Two of these hold the upper edge of a pocket multitool together, which makes 200,000 a year. Each passes through 2.0 mm holes in a stack 15.0 mm thick over its two 1.5 mm outer plates, must keep the plates from spreading, and locates flat springs between them; a spring can push the rear one sideways with about 0.6 kN while a tool is being opened. The rear one is also the hinge of a cross screwdriver that may twist with 3.5 N·m and pry the plates apart, and both ends lie where a hand grips and where sweat collects.

A permanent joint at this number suits a rivet: 304 drawn wire, headed at one end and set over the second plate at the other. It needs no thread and no hardening.

The shank is 1.95 mm, 0.05 mm under the holes, and the same all along, so it slips through the whole stack. The springs' push of 0.6 kN over two sections of 3.0 mm² is about 100 MPa in shear.

Both heads are 2.7 mm across and 0.8 mm high, with rims rounded to 0.45 mm for the hand. So small a head has little bearing on the plate. It is expected to start marking it when the screwdriver reaches about 2.5 N·m, short of the 3.5 asked for. A wider head would cure that; I accept the mark for a small, smooth head, and the figure is to be tested.

The part in CadQuery (millimetres):

```python
"""Upper pin."""

import cadquery as cq

PLATE_T, LINER_T, LAYER_T = 1.5, 1.0, 2.25
WIDTH = 2 * PLATE_T + 4 * LAYER_T + 3 * LINER_T
UPPER_D = 2.0
UPPER_HEAD = (2.7, 0.8)
PIN_PLAY = 0.05
HEAD_R = 0.45

head_d, head_t = UPPER_HEAD

result = (
    cq.Workplane("XY")
    .cylinder(WIDTH, (UPPER_D - PIN_PLAY) / 2)
    .faces(">Z").workplane().circle(head_d / 2).extrude(head_t)
    .faces("<Z").workplane().circle(head_d / 2).extrude(head_t)
    .faces("<Z or >Z").edges().fillet(HEAD_R)
)
```
